Front half of a small robot's left forearm shell. With the rear half it covers the elbow drive and holds the hand.

Millimetres from the elbow axis and the forearm's mid-plane: along, outward, forward.
1. The drive reaches 30 along and 10 to each side. A 20.6 wide plate on it runs from 10.8 to 51 along, face 22 forward, with 2.2 holes at 46, ±6 and a 10 hole at 36, 0.
2. The rear half meets this one at the mid-plane. Its 2 mm screws come at 36, 0 and 69, 7. Along both flanks, from 27.2 to 72.8, a lip on the inner half of its wall stands 1.2 forward of the mid-plane.
3. The hand's wrist, 26 deep fore and aft, lies from 8 inward to 3.6 outward and enters from 87 to 76.5 along. Between 85 and 76.5 it is 0.2 smaller all round. Its outward corners are rounded 2.2. Lugs stand 2 proud of it between 79.4 and 85.
4. 20 N on the fingertips, 116 along, must not loosen it.
5. The elbow folds 90 degrees both ways. Forward of 22.7 the upper arm's cover ends 12.5 beyond the axis, and its outer flank lies 13.2 outward beside the axis and 13.8 outward 8 back from it. Behind that level only a bridge on its outer side is left, which ends 18.5 back from the axis at the mid-plane and 17.3 back at 22.7 forward.
6. 10,000 a year.

The hand has no screws of its own, so the two shells must trap it. Each is an ABS moulding with 1.6 mm walls.

The wrist lies in notches in the end wall and in a rib that is 1.4 mm thick at the notch's floor, 7.7 mm apart at their middles. 20 N at the fingertips acts 30 mm beyond the end wall: 78 N on the rib and 98 N on the wall. Less its rounded corner, the wrist bears on 9.4 x 1.6 mm of the wall and 9.1 x 1.4 mm of the rib: about 6.5 and 6 MPa, which ABS bears easily. The hand's lugs sit between rib and wall, so it can't be pulled out.

Two 2.1 mm pegs enter the plate. Two bosses with 1.6 mm pilots take the screws from behind; the one at 36 mm passes through the plate's 10 mm hole.

Near the elbow the shell starts about 13.9 mm from the axis and is 16.5 mm wide outward. Where it passes the flank of the upper arm's cover its end has leaned back to 14.3 mm, so it clears the upper arm by 0.4 mm when folded. A rebate along both flanks takes the rear half's lip. A slot and shallow grooves mark the wrist and outer flank. The flank's groove ends 2 mm forward of the mid-plane, 0.6 mm clear of the rebate: if it ran on to the mid-plane, it would leave only 0.4 mm of wall there, over 0.8 x 1.4 mm, which may not fill.

The part in build123d (millimetres):

```python
"""Left forearm front."""

from functools import cache
from math import radians, tan
from build123d import *

FACE = 20.5
DISC_FACE = 22.5
SOCKET_X = 19.7
PLUG_EARS = (9.6, 1)
SHEET = 1.5
YOKE_T = 2
YOKE_FACE = DISC_FACE + YOKE_T
PLATE_W = 20.6
CLEAR_M2 = 2.2
PILOT = 1.6
FOREARM_PEGS = [(46, 6), (46, -6)]
FOREARM_SCREWS = [(36, 0), (69, 7)]
THIN_WALL = 1.6
DRAFT = 1
RIB_DRAFT = 0.6
BOSS_D, WELL_D, WELL_TUBE, WELL_FLOOR, PILOT_DEPTH = 4.2, 4.4, 7, 1.5, 5.2  # for 2 mm thread-forming screws
POST_D, PEG_L, PEG_SLIP = 3.4, 1.3, 2.1
GROOVE_SLOPE = 50
SHUT_OFF, ROOT_R = 3, 0.8  # the lean of notches in which the mould's halves meet, and the radius of inside corners
LAP_H, LAP_PLAY = 1.2, 0.12  # at each seam the inner half of the rear shell's wall laps into a rebate of the front shell
CAP_H = 5.5
COVER_Z = YOKE_FACE + CAP_H  # outer face of the upper arm's cover, from the mid-plane; this shell's own face is at 26, so what starts here starts outside it
FOREARM_FRONT = [(14.2, 16.5), (13.5, 2), (19.5, -12.7), (64, -16.5), (87, -11.5), (87, 5), (75, 18.5)]
FOREARM_SIDE = [(0, 26), (56, 26), (88, 19.5)]
FOREARM_BEVELS = [((40, 17, 17), (0, 9, 6.5)), ((80, 12, 14), (5, 6, 6)), ((76, -14, 17), (2.5, -7, 6))]
WRIST_X, WRIST_RIB_X, WRIST_RIB_T = 87, 78.5, 1.7
WRIST_SLOT_AT, WRIST_SLOT_ANGLE, WRIST_SLOT, WRIST_SLOT_L = (82.5, 10), 42, (5.5, 2.1, 0.6), 16
FOREARM_LAP = (50, 0, 46, 50)  # the stretch of both flanks along which the shells lap
FOREARM_SEAM, WRIST_DASH, SEAM_DEPTH = (61, 20, 1.4, 16), (22.5, -2.2, 1.8, 9, 0.8), 0.4  # across the outer flank, and across the face above the wrist
SEAM_END = 2  # from the mid-plane: the flank's groove stops short of the rebate, where the wall is thin
WRIST_Y, WRIST_W, WRIST_PLAY = (-8, 3.6), 26, 0.05
GATE_PAD = (3.6, 1.4)  # a flat over the wrist's notch, where the forearm shells are gated
WRIST_STEP = 0.2
FINGER_L = 24.5
FRONT, SIDE, TOP = Plane.XZ, Plane.YZ, Plane.XY
CUT, KEEP = Mode.SUBTRACT, Mode.INTERSECT


def moved(points, place):
    return [tuple((place * Pos(p[0], p[1])).position)[:2] + tuple(p[2:]) for p in points]


def corners(x, y, w, h, r=0):
    return [(x + i * w / 2, y + j * h / 2, r) for i, j in ((-1, -1), (1, -1), (1, 1), (-1, 1))]


def anticlockwise(points):
    area = sum(a[0] * b[1] - b[0] * a[1] for a, b in zip(points, points[1:] + points[:1]))
    return points if area > 0 else points[::-1]


def outline(points, inset=0):
    """A sketch through the corners (x, y, radius), set in by inset."""
    points, ends = anticlockwise(list(points)), []
    for before, p, after in zip(points[-1:] + points[:-1], points, points[1:] + points[:1]):
        u, v = (Vector(p[:2]) - Vector(before[:2])).normalized(), (Vector(after[:2]) - Vector(p[:2])).normalized()
        corner = Vector(p[:2]) + Vector(-u.Y - v.Y, u.X + v.X) * (inset / (1 + u.dot(v)))
        radius = max(p[2] - inset * (1 if u.cross(v).Z > 0 else -1), 0) if p[2:] and p[2] else 0
        run = radius * tan(radians(u.get_angle(v)) / 2)
        ends.append((corner - u * run, corner + v * run, u))
    with BuildSketch() as sketch:
        with BuildLine():
            for (a, b, u), (following, _, _) in zip(ends, ends[1:] + ends[:1]):
                if (b - a).length > 1e-6:
                    TangentArc(a, b, tangent=u)
                if (following - b).length > 1e-6:
                    Line(b, following)
        make_face()
    return sketch.sketch


def oblong(x, y, w, h, r=0, inset=0):
    return outline(corners(x, y, w, h, r), inset)


def span(x0, x1, y0, y1, r=0):
    return oblong((x0 + x1) / 2, (y0 + y1) / 2, x1 - x0, y1 - y0, r)


def circles(d, points=((0, 0),)):
    with BuildSketch() as sketch:
        with Locations(*points):
            Circle(d / 2)
    return sketch.sketch


def pad(sketch, start, end, draft=0, on=TOP, mode=Mode.ADD):
    """Extrudes a sketch from one level of a view to another; it narrows on the way by the draft."""
    solids = []
    for face in sketch.faces():
        face = face if face.normal_at().Z > 0 else -face
        solid = extrude(face, abs(end - start), taper=draft, mode=Mode.PRIVATE)
        solids.append(on.offset(start) * (solid if end > start else solid.mirror(TOP)))
    add(solids, mode=mode)


def turned(profile, at=(0, 0), mode=Mode.ADD):
    """Revolves a profile (radius, z) about an upright axis."""
    add(Pos(*at) * revolve(FRONT * outline(profile), Axis.Z, mode=Mode.PRIVATE), mode=mode)


def pegs(d, points, start, end):
    """Upright pegs with a lead-in."""
    shoulder = end - 0.3 * (1 if end > start else -1)
    for point in points:
        turned([(0, start), (d / 2, start), (d / 2, shoulder), (d / 2 - 0.3, end), (0, end)], point)


def flanks(points, view, draft=None):
    """The planes that stand on a convex line in a view. With a draft the line is closed, and they lean in toward the viewer."""
    points, planes = anticlockwise(list(points)), []
    for a, b in zip(points, points[1:] + points[:draft is not None]):
        out = Vector(b[1] - a[1], a[0] - b[0]).normalized() + Vector(0, 0, tan(radians(draft or 0)))
        planes.append(Plane(view.from_local_coords(a[:2]), z_dir=view.from_local_coords(out) - view.origin))
    return planes


def bevels(*facets, pair=False):
    """Planes from a point and a normal; with pair, their mirror images too."""
    return [Plane((s * p[0], *p[1:]), z_dir=(s * n[0], *n[1:])) for p, n in facets for s in (1, -1)[:1 + pair]]


def sculpted(planes, blend, inset=0):
    """The body behind all the planes with every edge blended, set in by inset."""
    with BuildPart() as body:
        Box(700, 700, 700)
        for plane in planes:
            pad(oblong(0, 0, 3000, 3000), -blend, 1500, on=plane, mode=CUT)
        offset(amount=blend - inset, kind=Kind.ARC)
    return body.part


def mirrored(piece, about):
    with BuildPart() as other:
        add(piece)
        mirror(about=about, mode=Mode.REPLACE)
    return other.part


def wells(points, mouth, floor, on=TOP):
    """Sunk seats for screw heads."""
    pad(circles(WELL_D + 2 * abs(mouth - floor) * tan(radians(RIB_DRAFT)), points), mouth, floor, RIB_DRAFT, on, CUT)


def bosses(d, points, root, tip, on=TOP):
    """Leaves posts standing in a room, d across at their tips."""
    pad(circles(d + 2 * abs(root - tip) * tan(radians(RIB_DRAFT)), points), root, tip, RIB_DRAFT, on, CUT)


def groove(size, depth, facet, view):
    """A shallow groove with sloping sides, in the facet that a view shows as a line between two corners."""
    start, end = (view.from_local_coords(corner) for corner in facet)
    pad(oblong(*size), 0, -depth, GROOVE_SLOPE, Plane(start, end - start, view.z_dir.cross(end - start)), CUT)


def seam(body, view):
    """The outline of a front half at its seam."""
    return view.to_local_coords(body.faces().filter_by(view).sort_by(Axis(view.origin, view.z_dir))[0])


def lap(body, wall, view):
    """The rear shell's lip. body gives the front half, set in by any amount."""
    with BuildPart() as lip:
        pad(seam(body(wall / 2 + LAP_PLAY), view), 0, LAP_H, on=view)
        chamfer(lip.edges().group_by(Axis(view.origin, view.z_dir))[-1], 0.25)
        pad(seam(body(wall), view), 0, LAP_H, on=view, mode=CUT)
    return lip.part


def rebate(body, wall, view):
    """The room for that lip in the front shell."""
    with BuildPart() as room:
        pad(seam(body(wall / 2), view), 0, LAP_H + 0.2, on=view)
        pad(seam(body(wall + LAP_PLAY), view), 0, LAP_H + 0.2, on=view, mode=CUT)
    return room.part


@cache
def forearm_body(inset=0):
    with BuildPart() as body:
        add(sculpted(flanks(FOREARM_FRONT, TOP, DRAFT) + flanks(FOREARM_SIDE, FRONT) + bevels(*FOREARM_BEVELS), 4.2, inset))
        split(bisect_by=TOP)
    return body.part


def forearm_skin(rear):
    with BuildPart() as line:
        pad(oblong(*FOREARM_SEAM), COVER_Z, SEAM_END, RIB_DRAFT)
        add(forearm_body(SEAM_DEPTH), mode=CUT)
    with BuildPart() as skin:
        add(forearm_body())
        add(line.part, mode=CUT)
        groove(WRIST_DASH, SEAM_DEPTH, FOREARM_SIDE[1:], FRONT)
        if rear:
            wells(FOREARM_SCREWS, COVER_Z, WELL_FLOOR)
    return skin.part


def wrist_seat(x0, x1, draft, play=WRIST_PLAY, mode=Mode.ADD):
    """A notch that fits the wrist at its floor."""
    spread = play + WRIST_W / 2 * tan(radians(draft))
    pad(span(x0, x1, WRIST_Y[0] - spread, WRIST_Y[1] + spread), 0, WRIST_W / 2 + play, draft, mode=mode)


def forearm_openings(rear):
    """Notches for the elbow servo and the wrist, the slot across the wrist and, in the rear shell, the way for the plug."""
    depth = FACE + SHEET + 0.2
    half = PLATE_W / 2 + 0.2 + depth * tan(radians(SHUT_OFF))
    with BuildPart() as openings:
        pad(span(0, 25, -half, half), 0, depth, SHUT_OFF)
        wrist_seat(WRIST_X - 5, WRIST_X + FINGER_L, SHUT_OFF)
        pad(outline(moved(corners(0, 0, *WRIST_SLOT), Pos(*WRIST_SLOT_AT) * Rot(0, 0, WRIST_SLOT_ANGLE))), 0, WRIST_SLOT_L / 2, SHUT_OFF)
        if rear:
            pad(span(5, SOCKET_X + 2, -PLUG_EARS[0] / 2 - 2, PLUG_EARS[0] / 2 + 2, 3), 0, COVER_Z, SHUT_OFF)
    return openings.part


@cache
def forearm_shell(rear):
    plate = FACE + SHEET
    with BuildPart() as joint:
        add((lap if rear else rebate)(forearm_body, THIN_WALL, TOP))
        pad(oblong(*FOREARM_LAP, 0, 2 * LAP_PLAY * rear), 0, COVER_Z, mode=KEEP)
    with BuildPart() as room:
        add(forearm_body(THIN_WALL))
        pad(oblong(WRIST_RIB_X, 0, WRIST_RIB_T, 50), 26, 0, RIB_DRAFT, mode=CUT)
        fillet([edge for edge in room.edges(Select.NEW) if edge.center().Z > 0.1], ROOT_R)
        bosses(WELL_TUBE if rear else BOSS_D, FOREARM_SCREWS, COVER_Z, 0)
        bosses(POST_D, FOREARM_PEGS, COVER_Z, plate)
    with BuildPart() as shell:
        add(forearm_skin(rear))
        add(room.part, mode=CUT)
        if rear:
            add(mirrored(joint.part, TOP))
        else:
            add(joint.part, mode=CUT)
        add(forearm_openings(rear), mode=CUT)
        pad(oblong(sum(WRIST_Y) / 2, WRIST_W / 2 + WRIST_PLAY + GATE_PAD[1] / 2, *GATE_PAD), WRIST_X - 1, WRIST_X, on=SIDE)
        wrist_seat(WRIST_RIB_X - 2, WRIST_RIB_X + 2, RIB_DRAFT, -WRIST_STEP, CUT)
        pegs(PEG_SLIP, FOREARM_PEGS, plate, plate - PEG_L)
        pad(circles(CLEAR_M2 if rear else PILOT, FOREARM_SCREWS), 0, PILOT_DEPTH, mode=CUT)
    return shell.part


result = forearm_shell(False)
```
